Behind a small cover in a robot's panel, staff find a push button that frees the brakes and a socket for a booster battery. This bracket carries both and takes the cover's screws.

Datum: robot's centre plane, on top of the neck post's foot; x across, y toward the panel, z up, in mm.

- Foot: level steel, 126 wide, over M5 threads at x = ±54, y = 41.
- The cover's back rests on the bracket, in a plane that leans inward by 4.2 degrees toward the top and passes y = 54 at z = 38.
- Button and socket: centred in that plane at z = 38, x = -14 and 14. The button is size 16 (IEC 60947-5-1), the socket M8.
- Cover screws: M3 at x = ±45, 14 above the button.
- A thumb presses with up to 50 N.
- 1,000 a year.

Everything sits on one leaning plane above one level foot, so a single bend is enough. I use 2 mm S235, laser-cut and folded.

The foot lies on the neck post's foot and shares its two M5 screws, so the bracket needs no fixings of its own. The upright part leans by 4.2 degrees, parallel to the panel, so the cover sits flat on it.

A thumb's 50 N, 37 mm above the foot, bends the sheet with 1,850 N mm. At the bend the strip is the full 126 mm wide: 1,850 / 84 = 22 MPa. Higher up, beyond a shoulder 30 mm above the foot, it narrows to 102 mm.

The button's hole is 16.2 mm and the socket's 8.2 mm, 28 mm apart, so their nuts of 19 and 10 mm across flats clear each other behind the sheet. The cover's screws need threads that 2 mm sheet does not give, so two 4.2 mm holes take pressed-in M3 nuts.

CAD program (build123d, mm):

```python
"""Service bracket. z = 0 is the floor, 1,239 mm below the brief's datum. It is drawn half a turn about z from the brief: the panel lies toward -y, and the button is at x = 14."""

import math
from build123d import *

WALL = 3
SCREEN_Y, SCREEN_Z, SCREEN_TILT = 87, 900, 4.2
BROW_V = (380, 373)
COVER_SCREW_AT, COVER_DEPTH = (45, 19), 5
LIGHT = 2
HEAVY = 4
PILLAR_TOP = 1230
TOP_T = 5
POST_W = 126
POST_HOLES = (54, 41)
SERVICE_BRACKET = (102, 32, 400)
RELEASE_AT = (14, 378)
RELEASE_HOLE = 16.2
JACK_HOLE = 8.2
CLEAR = {3: 3.4, 4: 4.5, 5: 5.5, 6: 6.6, 8: 9}  # ISO 273 clearance holes
CLINCH = {3: (4.2, 6.3, 1.5), 4: (5.4, 7.9, 2), 5: (6.4, 8.7, 2)}  # self-clinching nuts: hole, body, height
SIDES = (1, -1)
HIGH = (Align.CENTER, Align.CENTER, Align.MAX)
HALF_TURN = Rot(0, 0, 180)
BOTH = (Location(), HALF_TURN)
FACE = Plane((0, -SCREEN_Y, SCREEN_Z), (1, 0, 0), Vector(0, -1, 0).rotate(Axis.X, -SCREEN_TILT))  # the back of the panel: u across, v up


def tan(angle):
    return math.tan(math.radians(angle))


def holes(places, d, depth=12):
    """Holes into the faces that the places look out of."""
    with Locations(*places), Locations((0, 0, 0.5)):
        Cylinder(d / 2, depth + 0.5, align=HIGH, mode=Mode.SUBTRACT)


def pair(u, v=0, z=0):
    return [Pos(side * u, v, z) for side in SIDES]


def at(sites, places):
    return [site * place for site in sites for place in places]


def strip(points, t, r):
    """The section of a sheet bent along its middle line, with inside radius r."""
    line = [Vector(point) for point in points]
    normals = [Vector(0, 0, 1).cross(b - a).normalized() for a, b in zip(line, line[1:])]
    mitres = [(m + n) * (t / 2 / (1 + m.dot(n))) for m, n in zip(normals[:1] + normals, normals + normals[-1:])]
    with BuildSketch() as section:
        Polygon(*[p - m for p, m in zip(line, mitres)], *[p + m for p, m in zip(line, mitres)][::-1], align=None)
        for point, mitre, before, after in zip(line[1:], mitres[1:], normals, normals[1:]):
            inward = math.copysign(1, before.cross(after).Z)
            for side, radius in ((inward, r), (-inward, r + t)):
                fillet(section.vertices().sort_by_distance(point + mitre * side)[0], radius)
    return section.sketch


TOP_Z = PILLAR_TOP + TOP_T
FACES = [turn * FACE.location for turn in BOTH]
SERVICE_SCREWS = pair(*COVER_SCREW_AT, WALL)
SERVICE_SEAT = Pos(0, BROW_V[1])
RELEASE_SEAT, JACK_SEAT = pair(*RELEASE_AT, -COVER_DEPTH)
POST_SCREWS = pair(POST_HOLES[0], -POST_HOLES[1], TOP_Z + HEAVY + LIGHT)


def shoulder_bracket(points, width, shoulder):
    """A bent strip whose foot lies on a neck post's foot, and which narrows above the shoulder."""
    with BuildPart() as bracket:
        extrude(Plane.YZ * strip(points, LIGHT, LIGHT), amount=POST_W / 2, both=True)
        with BuildSketch(Plane.XZ):
            with Locations(*pair(POST_W / 2, shoulder)):
                Rectangle(POST_W - width, POST_W, align=(Align.CENTER, Align.MIN))
        extrude(amount=POST_W, mode=Mode.SUBTRACT)
        holes(POST_SCREWS, CLEAR[5])
    return bracket.part


SHOULDER_Z = TOP_Z + HEAVY + LIGHT / 2

width, y, v = SERVICE_BRACKET
top = FACE.from_local_coords((0, v, -COVER_DEPTH - LIGHT / 2))
with BuildPart() as bracket:
    add(shoulder_bracket([(-y, SHOULDER_Z), (top.Y - (top.Z - SHOULDER_Z) * tan(SCREEN_TILT), SHOULDER_Z), (top.Y, top.Z)], width, SHOULDER_Z + 30))
    holes(at([FACES[0] * SERVICE_SEAT], SERVICE_SCREWS), CLINCH[3][0])
    holes([FACES[0] * RELEASE_SEAT], RELEASE_HOLE, LIGHT)  # IEC 60947-5-1, size 16
    holes([FACES[0] * JACK_SEAT], JACK_HOLE, LIGHT)

result = bracket.part
```
